Please design the foot for a steel stand that holds packs of sheet metal. One goes under each of six legs, so 240 a year.

The leg is a 75 mm square tube, welded on in the foot's centre. From each leg's inner face on, a 75 mm wide tie runs off in the y direction, lying directly on the foot; at the two middle legs it sits 40 mm off centre in x. In the x direction a rail passes over the foot, 58 mm above its top face. A truck may set a pack down on one edge, so allow 15 kN on a single foot. The floor is ordinary workshop concrete, and each foot is held by two M16 anchors against being pushed along.

Ties lie on the foot in y, so both anchors go out in x, 72 mm from the centre. Even an offset tie ends 37 mm short of their line. That leaves 34 mm from the leg's face to the anchor's axis, enough for the weld, a washer and a spanner. Under the rail there is no room to drill in place. The anchors are therefore set first and the stand is lowered over them. The usual 17.5 mm holes are too tight for that: they leave an M16 anchor 0.75 mm to either side, while anchors drilled into concrete easily stand 3 mm off, and the stand must go over twelve at once. So the foot's holes are 26 mm, which gives 5 mm to either side. A washer 45 mm square and 8 mm thick, with a 17.5 mm hole, then goes over each anchor and is welded to the foot, so that the foot still can't be pushed along.

The plate is 200 x 130 mm. Under 15 kN the concrete sees 0.60 MPa, with the holes taken off the area. The plate overhangs the leg by 62.5 mm, and at 12 mm thickness that pressure bends it to 49 MPa, so S235 does.

It is laser cut with its holes and 5 mm corner radii, then welded and painted with the stand. The washers are welded on at the site, so the paint round the holes is ground off first and mended afterwards.

CAD program (CadQuery, mm):

```python
"""Stand foot."""

import cadquery as cq

ANCHOR_HOLE = 26  # it goes over an M16 anchor that stands up to 5 off; a washer welded on at the site takes up the play
STAND_FOOT = (200, 130, 12)
STAND_ANCHORS = [(-72, 0), (72, 0)]

foot = (
    cq.Workplane("XY")
    .box(*STAND_FOOT, centered=(True, True, False))
    .edges("|Z")
    .fillet(5)
    .faces(">Z")
    .workplane(origin=(0, 0, STAND_FOOT[2]))
    .pushPoints(STAND_ANCHORS)
    .hole(ANCHOR_HOLE)
)

result = foot
```
